A drone's batteries feed six motors through two live copper bars. They need an insulating housing under the frame's lower deck.

Datum: deck underside at the body's axis; x across, y to the tail, depths downward, mm.

- M3 screws come through the deck at (±101, ±31).
- Bars, 180 x 20 x 2 along x: plus at y 22, underside 30 deep; minus at y -22, underside 13.5 deep. Each is held by M3 screws at x ±27.
- Ten M5 terminals on each bar, at x 0, ±15, 38.5, ±52, ±67 and ±82, with nuts below.
- Lugs are 10 wide, with sleeves up to 8.5. Leads fan out to all six arms and to the tail, and mustn't turn while tightened.
- A flat lid, screwed at (±29, 0), comes off through the deck.
- It carries a current sensor, 34 x 14, at (0, 78), and a fuse, 12 x 32, at (38.5, -58).
- The belly skin is 37.7 deep.

50 a year.

Twenty leads leave this box in almost as many directions, and each needs its own opening. A mould for that would need many slides, which 50 a year don't justify, so the box is sintered from nylon powder. PA12 also insulates.

The body is 187 x 71 with 1.5 mm walls, and its floor ends 36.5 below the deck. Each bar lies on its own seat, with 10.5 mm pockets for the terminal nuts. The seats differ in height by 16.5 mm, so plus and minus leads cross clear of each other.

Every opening is 10.8 wide, so a 10 mm lug passes. Where a lug reaches a wall, the wall stops it from turning under the key. The outer walls alone would hold only twelve lugs of twenty, because the leads of the other eight cross the box. So a 1.5 mm wall runs along y 0, from end to end and from floor to lid, cut by the same openings: it stands 22 mm from the terminals' centres, and the lugs' sleeves reach 24 mm. The low plus leads pass through closed windows. The high minus leads lie in notches open to the top, which the lid shuts. In the middle wall the plus lug for the fuse has an open notch too: the fuse bars its way in from the front, so it goes in from above. Four ears and the bar seats take melted-in M3 inserts. The floor runs on as two tongues that carry the sensor and the fuse.

CAD program (build123d, mm):

```python
"""Bus box. Shuts both bars in. The lugs come in through its walls, which keep them from turning; it carries the current sensor and the feed fuse.
z points up, and the deck's underside is at z = -35."""

import math
from build123d import *

ARM_ANGLES = [240, 180, 120, 60, 0, 300]  # rotors 1 to 6, clockwise from the nose (-y)
TAPPING_PILOT = 2.3  # for a 2.9 screw in sintered nylon
CLAMP_H = 33
DECK_T = 2
DECK_TOP = CLAMP_H + DECK_T
POWER_WAY = 147
JACK_X = (-36, 0, 36)
JACK_Y = 150
JACK_POLES = 12
BUS_W = 20
BUS_T = 2
BUS_Y = 22
BUS_SCREW_X = 27
BUS_Z = {1: -65, -1: -48.5}  # undersides: plus lies low at the rear, minus high at the front, so that their leads cross clear
SIDE_TERMINAL, FRONT_TERMINAL, REAR_TERMINAL, PACK_TERMINAL, FEED_TERMINAL = 82, 67, 52, 15, 38.5
LUG_W = 10
BOX_L, BOX_W, BOX_WALL, BOX_BOTTOM, BOX_TOP, BOX_SHELF = 187, 71, 1.5, -71.5, -37.2, -54
BOX_FLOOR = BOX_BOTTOM + BOX_WALL
BOX_EARS, COVER_SCREWS = [(x, y) for x in (-101, 101) for y in (-31, 31)], [(-29, 0), (29, 0)]
SENSOR_Y = 78
SENSOR_W = 34
SENSOR_T = 14
SENSOR_PITCH = 7
FUSE_AT, FUSE = (FEED_TERMINAL, -58), (12, 32, 14)
CONNECTOR_POLES = 16
TOP = (Align.CENTER, Align.CENTER, Align.MAX)


def arm_drop(k, pole):
    """Where a lead of arm k comes down through the lower deck."""
    return Vector(POWER_WAY, pole * CONNECTOR_POLES / 2).rotate(Axis.Z, ARM_ANGLES[k])


def terminal(pole, x, aim):
    """A lug's place on the plus (1) or minus (-1) bar; its x points along its lead."""
    return Pos(x, pole * BUS_Y, BUS_Z[pole] + BUS_T) * Rot(0, 0, math.degrees(math.atan2(aim[1] - pole * BUS_Y, aim[0] - x)))


def arm_terminal(k, pole):
    drop = arm_drop(k, pole)
    x = SIDE_TERMINAL if ARM_ANGLES[k] % 180 == 0 else FRONT_TERMINAL if drop.Y < 0 else REAR_TERMINAL
    return terminal(pole, math.copysign(x, drop.X), tuple(drop))


def pack_aim(k, pole):
    """The plus leads gather in the current sensor; the minus leads run straight to their jacks."""
    return ((k - 1) * SENSOR_PITCH, SENSOR_Y - SENSOR_T) if pole > 0 else (JACK_X[k], JACK_Y - JACK_POLES / 2)


POLES = (1, -1)
TERMINALS = {
    "Arm lug": [arm_terminal(k, pole) for pole in POLES for k in range(6)],
    "Pack lug": [terminal(pole, (k - 1) * PACK_TERMINAL, pack_aim(k, pole)) for pole in POLES for k in range(3)],
    "Feed lug": [terminal(pole, FEED_TERMINAL, FUSE_AT) for pole in POLES]}
ALL_TERMINALS = [place for places in TERMINALS.values() for place in places]
BUS_HOLES = sorted((place.position.X, 0) for place in ALL_TERMINALS if place.position.Y > 0)
BUS_SCREWS = [(-BUS_SCREW_X, 0), (BUS_SCREW_X, 0)]

inside, ear_h = BOX_L - 2 * BOX_WALL, 8
with BuildPart() as box:
    with BuildSketch(Plane.XY.offset(BOX_BOTTOM)):
        RectangleRounded(BOX_L, BOX_W, 3)
        Rectangle(SENSOR_W + 4, SENSOR_Y + SENSOR_T / 2 + 2, align=(Align.CENTER, Align.MIN))
        with Locations((FUSE_AT[0], 0)):
            Rectangle(FUSE[0] + 4, FUSE[1] / 2 + 2 - FUSE_AT[1], align=(Align.CENTER, Align.MAX))
    extrude(amount=BOX_WALL)
    with BuildSketch(Plane.XY.offset(BOX_FLOOR)):
        RectangleRounded(BOX_L, BOX_W, 3)
        RectangleRounded(inside, BOX_W - 2 * BOX_WALL, 3 - BOX_WALL, mode=Mode.SUBTRACT)
    extrude(amount=BOX_TOP - BOX_FLOOR)
    for pole, bottom in ((1, BOX_FLOOR), (-1, BOX_SHELF)):  # a seat for each bar, with pockets for its nuts
        with Locations((0, pole * BUS_Y, BUS_Z[pole])):
            Box(inside + BOX_WALL, BUS_W - 4, BUS_Z[pole] - bottom, align=TOP)
            with Locations(*BUS_HOLES):
                Cylinder(5.25, 3.8, align=TOP, mode=Mode.SUBTRACT)
            with Locations(*BUS_SCREWS):
                Cylinder(2, 4.7, align=TOP, mode=Mode.SUBTRACT)  # M3 heat-set insert
    with Locations(*[(x, -BOX_W / 2 + 0.5, BUS_Z[-1]) for x in (-BUS_SCREW_X, BUS_SCREW_X)]):
        Box(6, 7, BUS_Z[-1] - BOX_FLOOR, align=(Align.CENTER, Align.MIN, Align.MAX))
    with Locations((0, 0, BOX_TOP)):  # a middle wall holds the lugs whose leads cross the box
        Box(inside + BOX_WALL, BOX_WALL, BOX_TOP - BOX_FLOOR, align=TOP)
        with Locations((FEED_TERMINAL, 0)):  # the plus feed lug goes in from above
            Box(LUG_W + 0.8, 2 * BOX_WALL, BOX_TOP - BUS_Z[1] - BUS_T, align=TOP, mode=Mode.SUBTRACT)
    with Locations(*[(x, y, BOX_TOP) for x, y in COVER_SCREWS]):
        Cylinder(3.5, BOX_TOP - BOX_FLOOR, align=TOP)
        Cylinder(TAPPING_PILOT / 2, 10, align=TOP, mode=Mode.SUBTRACT)
    for x, y in BOX_EARS:
        with Locations((x, y, -DECK_TOP)):
            Cylinder(4.5, ear_h, align=TOP)
            with Locations((-math.copysign(4, x), 0, BOX_TOP + DECK_TOP)):
                Box(8, 6, ear_h, align=TOP)
            Cylinder(2, 5.5, align=TOP, mode=Mode.SUBTRACT)  # M3 heat-set insert
    for place in ALL_TERMINALS:  # windows for the plus lugs, notches for the minus lugs
        height = 9.5 if place.position.Y > 0 else BOX_TOP - place.position.Z
        with Locations(place * Pos(0, 0, -0.4)):
            Box(BOX_W, LUG_W + 0.8, height + (place.position.Y < 0) - 0.3, align=(Align.MIN, Align.CENTER, Align.MIN), mode=Mode.SUBTRACT)

result = box.part
```
